Design the piece that joins a rotor drive to its arm. Datum: rotor axis z, up; arm axis x, the body toward minus.

- The arm tube, 40 mm outside, ends at x -50. An upright 4.1 mm hole pierces it at x -72.5.
- The motor's 54 mm foot sits at z 7. It has M4 threads on 19 mm radius at 45° and 8 mm air holes on 18.5 mm radius on the axes.
- Its 24 mm bearing ring, flush with the foot, needs support; an 18 mm retainer spins below.
- The 89 mm bell spins from z 9 upward.
- An 89 mm cover closes the underside at z -19, with M3 screws on 39.5 mm radius at 45°. It carries a 56 x 40 x 15 mm speed controller, which stands inside. Its six 7 mm vents, at x -12, 0 and 12 and y ±33, admit air and drain rain.
- A light, 18 x 22 mm, sits below the tube at x -55.

Thrust reaches 130 N, torque 6 N m. Air, rain and the motor's leads must pass; the three 4 mm leads come down together at x -33.5. Two 4.5 mm supply wires and a 2.5 mm signal lead run from the tube to the controller through an 18 mm grommet, and the light's 1.6 mm lead enters at x -48. 360 a year.

Everything hangs on two axes being square, the tube's and the rotor's, so one block of 6061-T6 is milled in three set-ups.

The pod is 89 mm across with 3 mm walls. Its pocket is 23 mm deep, which leaves 8 mm over the controller for leads and air. The 4 mm deck has a shallow 54.06 mm pilot that centres the motor. Its 21 mm middle hole clears the retainer but still supports the 24 mm bearing ring. Four 8 mm holes continue the motor's air passages.

The neck grips 35 mm of tube in a 40.1 mm bore with a wall of about 3 mm, and 2 mm at the light's flat. Thrust bends the joint with only 130 N x 85 mm = 11 N m at its mouth. One side is slit and drawn up by two M4 screws. A close 4.1 mm hole meets the tube's, so a bolt sets the rotor upright and keeps the drive on if the clamp slackens.

The neck ends at x -46, 1.5 mm from the bell. A flat beneath it seats the light.

The model, in FreeCAD:

```python
"""Motor housing."""

import math
import FreeCAD as App
import Part
from FreeCAD import Vector

TUBE_D = 40
M4_CLEAR = 4.5
M4_CLOSE = 4.1  # hole of the bolt that clocks the housing on its tube
M3_DEEP = 8
EDGE = 0.5  # lead-in chamfers
BOLT_GRIP = 44
POD_D, POD_BOTTOM, POD_TOP, POD_WALL, POD_DECK = 89, -19, 8, 3, 4
NECK_OD, NECK_START, NECK_END, NECK_SOCKET, NECK_HOLE, NECK_BORE = 46, -85, -46, -50, 18, TUBE_D + 0.1
NECK_HOLE_Z, NECK_HOLE_L, LUG_BLEND, SHOULDER_X, SPOT_D = -7, 13, 7.5, -43, 8
LUG_Y, LUG_Z, LUG_SCREW_Y, LUG_SCREWS = 31.5, (-10, 6), 27, (-79, -66)
SLIT, SLIT_SAW_D, SLIT_END = 1.5, 40, (-67, 38)
PAD_Z, NECK_BOLT = -22, -72.5  # a bolt through neck and tube clocks and retains the drive
LIGHT_LEAD_X = -48
LIGHT_LEAD_D = 2.5
LIGHT_LEAD_L = 12
COVER_SCREW_R = 39.5
COVER_BOSS_D = 8
POCKET_CORNER = 5.5
PHASE_HOLE_X = -33.5
PHASE_HOLE_D = 12
CARRIER_D = 54
CARRIER_Z = 7
CARRIER_LIP_D = 21
CARRIER_SCREW_R = 19
CARRIER_VENT_R = 18.5
CARRIER_VENT_D = 8
CARRIER_PILOT = CARRIER_D + 0.06


def polar(r, degrees):
    a = math.radians(degrees)
    return Vector(r * math.cos(a), r * math.sin(a), 0)


def arc(centre, start, end):
    """The shorter arc from start to end."""
    middle = (start - centre) + (end - centre)
    middle.normalize()
    return Part.Arc(start, centre + middle * (start - centre).Length, end).toShape()


COVER_SCREW_ANGLES = range(45, 360, 90)
COVER_SCREWS = [polar(COVER_SCREW_R, a) for a in COVER_SCREW_ANGLES]
CARRIER_SCREWS = [polar(CARRIER_SCREW_R, a) for a in range(45, 360, 90)]
CARRIER_VENTS = [polar(CARRIER_VENT_R, a) for a in range(0, 360, 90)]
X_AXIS = Vector(1, 0, 0)


def pod_pocket():
    wall, boss = POD_D / 2 - POD_WALL, COVER_BOSS_D / 2
    corner_r, reach = wall - POCKET_CORNER, boss + POCKET_CORNER
    # angle between a cover screw and the centres of the corners beside it
    turn = math.degrees(math.acos((corner_r**2 + COVER_SCREW_R**2 - reach**2) / (2 * corner_r * COVER_SCREW_R)))
    edges = []
    for a, screw in zip(COVER_SCREW_ANGLES, COVER_SCREWS):
        before, after = polar(corner_r, a - turn), polar(corner_r, a + turn)
        boss_start = screw + (before - screw) * (boss / reach)
        boss_end = screw + (after - screw) * (boss / reach)
        edges += [
            arc(before, polar(wall, a - turn), boss_start),
            arc(screw, boss_start, boss_end),
            arc(after, boss_end, polar(wall, a + turn)),
            arc(Vector(0, 0, 0), polar(wall, a + turn), polar(wall, a + 90 - turn)),
        ]
    return Part.Face(Part.Wire(edges))


def neck_profile():
    r = NECK_OD / 2
    low_z, high_z = LUG_Z[0] - LUG_BLEND, LUG_Z[1] + LUG_BLEND
    low = Vector(0, math.sqrt((r + LUG_BLEND)**2 - low_z**2), low_z)  # centres of the blends
    high = Vector(0, math.sqrt((r + LUG_BLEND)**2 - high_z**2), high_z)
    low_round, high_round = low * (r / (r + LUG_BLEND)), high * (r / (r + LUG_BLEND))
    low_flat, high_flat = Vector(0, low.y, LUG_Z[0]), Vector(0, high.y, LUG_Z[1])
    low_tip, high_tip = Vector(0, LUG_Y, LUG_Z[0]), Vector(0, LUG_Y, LUG_Z[1])
    pad_y = math.sqrt(r**2 - PAD_Z**2)
    pad_left, pad_right = Vector(0, -pad_y, PAD_Z), Vector(0, pad_y, PAD_Z)
    return Part.Face(Part.Wire([
        Part.LineSegment(low_flat, low_tip).toShape(),
        Part.LineSegment(low_tip, high_tip).toShape(),
        Part.LineSegment(high_tip, high_flat).toShape(),
        arc(high, high_flat, high_round),
        Part.Arc(high_round, Vector(0, -r, 0), pad_left).toShape(),
        Part.LineSegment(pad_left, pad_right).toShape(),  # seat of the position light
        arc(Vector(0, 0, 0), pad_right, low_round),
        arc(low, low_round, low_flat),
    ]))


def pod_profile():
    shoulders = Vector(SHOULDER_X, LUG_Y, 0), Vector(SHOULDER_X, -NECK_OD / 2, 0)
    left, right = (polar(POD_D / 2, math.degrees(math.atan2(p.y, p.x) - math.copysign(math.acos(POD_D / 2 / p.Length), p.y))) for p in shoulders)
    outline = Part.makePolygon([left, shoulders[0], Vector(NECK_END, LUG_Y, 0), Vector(NECK_END, -NECK_OD / 2, 0), shoulders[1], right])
    return Part.Face(Part.Wire(outline.Edges + [Part.Arc(right, Vector(POD_D / 2, 0, 0), left).toShape()]))


pod = pod_profile().translated(Vector(0, 0, POD_BOTTOM)).extrude(Vector(0, 0, POD_TOP - POD_BOTTOM))
pod = pod.makeFillet(LUG_BLEND, [e for e in pod.Edges if all(abs(v.X - SHOULDER_X) < 0.01 for v in e.Vertexes)])
neck = neck_profile().translated(Vector(NECK_START, 0, 0)).extrude(Vector(NECK_END - NECK_START, 0, 0))
housing = pod.fuse(neck).removeSplitter()

pocket = pod_pocket().translated(Vector(0, 0, POD_BOTTOM)).extrude(Vector(0, 0, POD_TOP - POD_DECK - POD_BOTTOM))

slit_x, slit_y = SLIT_END
saw_r = SLIT_SAW_D / 2
slit_start, slit_end = Vector(slit_x, slit_y - saw_r, -SLIT / 2), Vector(slit_x, slit_y + saw_r, -SLIT / 2)
slit_sides = Part.makePolygon([slit_end, slit_end - X_AXIS * SLIT_SAW_D, slit_start - X_AXIS * SLIT_SAW_D, slit_start])
slit_round = Part.Arc(slit_start, Vector(slit_x + saw_r, slit_y, -SLIT / 2), slit_end).toShape()
slit = Part.Face(Part.Wire([slit_round] + slit_sides.Edges)).extrude(Vector(0, 0, SLIT))

cuts = [
    pocket,
    Part.makeCylinder(NECK_BORE / 2, NECK_SOCKET - NECK_START, Vector(NECK_START, 0, 0), X_AXIS),
    Part.makeCone(NECK_BORE / 2 + EDGE, NECK_BORE / 2, EDGE, Vector(NECK_START, 0, 0), X_AXIS),
    Part.makeCylinder(NECK_HOLE / 2, NECK_HOLE_L, Vector(NECK_SOCKET, 0, NECK_HOLE_Z), X_AXIS),
    slit,
]
for x in LUG_SCREWS:
    cuts += [
        Part.makeCylinder(M4_CLEAR / 2, 10, Vector(x, LUG_SCREW_Y, 0)),
        Part.makeCylinder(2, 10, Vector(x, LUG_SCREW_Y, -10)),  # M4
        Part.makeCylinder(SPOT_D / 2, 10, Vector(x, LUG_SCREW_Y, LUG_Z[1])),  # spot faces
    ]
cuts += [
    Part.makeCylinder(SPOT_D / 2, 10, Vector(NECK_BOLT, 0, PAD_Z + BOLT_GRIP)),
    Part.makeCylinder(M4_CLOSE / 2, BOLT_GRIP, Vector(NECK_BOLT, 0, PAD_Z)),
    Part.makeCylinder(CARRIER_PILOT / 2, 2, Vector(0, 0, CARRIER_Z)),  # pilot for the stator carrier
    Part.makeCylinder(CARRIER_LIP_D / 2, 10, Vector(0, 0, CARRIER_Z - 5)),
]
for p in CARRIER_SCREWS:
    cuts.append(Part.makeCylinder(M4_CLEAR / 2, 10, Vector(p.x, p.y, CARRIER_Z - 5)))
for p in CARRIER_VENTS:
    cuts.append(Part.makeCylinder(CARRIER_VENT_D / 2, 10, Vector(p.x, p.y, CARRIER_Z - 5)))  # air passes from the cover's vents through the carrier to the bell's
cuts.append(Part.makeCylinder(PHASE_HOLE_D / 2, 10, Vector(PHASE_HOLE_X, 0, CARRIER_Z - 5)))
for p in COVER_SCREWS:
    cuts.append(Part.makeCylinder(1.5, M3_DEEP, Vector(p.x, p.y, POD_BOTTOM)))  # M3
cuts.append(Part.makeCylinder(LIGHT_LEAD_D / 2, LIGHT_LEAD_L, Vector(LIGHT_LEAD_X, 0, PAD_Z)))

for tool in cuts:
    housing = housing.cut(tool)

result = housing.removeSplitter()
Part.show(result)
```
